- Job: cross member that closes the front of a tracked mower's welded frame and carries bumper and lamps. 500 a year.
- Datum: middle of the member, on its axis; x forward, y left, z up.
- Rails: box tubes 38.1 wide, 63.5 high, 3 mm wall, running rearward at y ±283, their axes at z 0. Top and bottom faces must be flush.
- Bumper: lies on the front face at x 19. Four M10 bolts run along x at y ±208 and ±250, z 4.75, each inside a 15.8 mm sleeve fitted from the rear.
- Lamp housing: on top, two upright M8 bolts at y ±98, in 11.9 mm sleeves fitted from above.
- Lamps: M6 countersunk rivet nuts (9 mm body, 12 mm head) on top at y ±262.
- Cables arrive inside the rails. They leave through 14 mm grommet seats on top at y ±145 and below at y 55.
- Load: 1,000 N rearward on the bumper. The plough's actuator also hangs on the middle of the bumper and pulls it forward and down, about 41 degrees below level, with up to 4,000 N. Outdoors, wet.

The rails settle the section: the same 63.5 × 38.1 × 3 mm tube in S355, sawn at 45 degrees at both ends. The mitres close the corners flush and leave the bores joined, so cables can turn from rail to member.

A 1,000 N push at the middle of the 566 mm span gives 141 N m. Over a section modulus of 6,720 mm³ that is 21 MPa. The actuator's 4,000 N weighs more: taken at mid-span too, it gives 427 N m forward and 372 N m down. Over 6,720 and 9,040 mm³ that is 64 + 41 = 105 MPa, under a third of the steel's 355 MPa yield, so the holes are affordable.

Bolts through a hollow tube would crush it, so each hole is stepped for its sleeve. The bumper holes are 16.5 mm in the rear wall and 11 in the front, and the sleeve stands on the inside of the front wall. The lamp housing's holes are 12.5 mm in the top and 9 in the bottom for the same reason. The rivet nut seats are countersunk, so the lamps sit flat. All holes are drilled in a jig.

CAD program (CadQuery, mm):

```python
"""Front member."""

import cadquery as cq

CLEAR = {3: 3.4, 4: 4.5, 5: 5.5, 6: 6.6, 8: 9, 10: 11, 12: 13}
RIVET_NUT_D = 9
RIVET_NUT_HEAD = 12
SIDES = (1, -1)  # left, right
RAIL_W, RAIL_H, RAIL_WALL, RAIL_R = 38.1, 63.5, 3, 5
RAIL_Y = 283
RAIL_TOP = 350
RAIL_Z = RAIL_TOP - RAIL_H / 2
GROMMET_HOLE = 14
LAMP_GROMMET_Y = 145
RAM_GROMMET_Y = 55
BUMPER_Z = 323
BUMPER_BOLT_Y = (250, 208, -208, -250)
CRUSH_HOLE = 16.5
POD_SLEEVE_HOLE = 12.5
POD_BOLT_Y = 98
LAMP_SCREW_Y = 262


def bar(w, h, r):
    """A rounded bar along y, longer than the finished member."""
    return cq.Workplane("XZ").rect(w, h).extrude(RAIL_Y + RAIL_W, both=True).edges("|Y").fillet(r)


def both_sides(y):
    return [(0, side * y) for side in SIDES]


# plan view of the mitred ends
mitre = (
    cq.Workplane("XY")
    .polyline([
        (-RAIL_W, RAIL_W - RAIL_Y),
        (RAIL_W, -RAIL_W - RAIL_Y),
        (RAIL_W, RAIL_Y + RAIL_W),
        (-RAIL_W, RAIL_Y - RAIL_W),
    ])
    .close()
    .extrude(RAIL_H, both=True)
)

tube = (
    bar(RAIL_W, RAIL_H, RAIL_R)
    .cut(bar(RAIL_W - 2 * RAIL_WALL, RAIL_H - 2 * RAIL_WALL, RAIL_R - RAIL_WALL))
    .intersect(mitre)
)

# top and bottom walls
level = cq.Workplane("XY")
tube = (
    tube.copyWorkplane(level)
    .pushPoints(both_sides(POD_BOLT_Y)).circle(CLEAR[8] / 2).cutBlind(-RAIL_H)
    .copyWorkplane(level)
    .pushPoints(both_sides(POD_BOLT_Y)).circle(POD_SLEEVE_HOLE / 2).cutBlind(RAIL_H)
    .copyWorkplane(level)
    .pushPoints(both_sides(LAMP_GROMMET_Y)).circle(GROMMET_HOLE / 2).cutBlind(RAIL_H)
    .copyWorkplane(level)
    .pushPoints([(0, RAM_GROMMET_Y)]).circle(GROMMET_HOLE / 2).cutBlind(-RAIL_H)
)

# countersunk rivet nut seats in the top wall
tube = (
    tube.copyWorkplane(cq.Workplane("XY", origin=(0, 0, RAIL_H / 2)))
    .pushPoints(both_sides(LAMP_SCREW_Y))
    .cskHole(RIVET_NUT_D, RIVET_NUT_HEAD, 90, depth=2 * RAIL_WALL)
)

# front and back walls
upright = cq.Workplane("YZ")
bumper_bolts = [(y, BUMPER_Z - RAIL_Z) for y in BUMPER_BOLT_Y]
tube = (
    tube.copyWorkplane(upright)
    .pushPoints(bumper_bolts).circle(CLEAR[10] / 2).cutBlind(RAIL_W)
    .copyWorkplane(upright)
    .pushPoints(bumper_bolts).circle(CRUSH_HOLE / 2).cutBlind(-RAIL_W)
)

result = tube
```
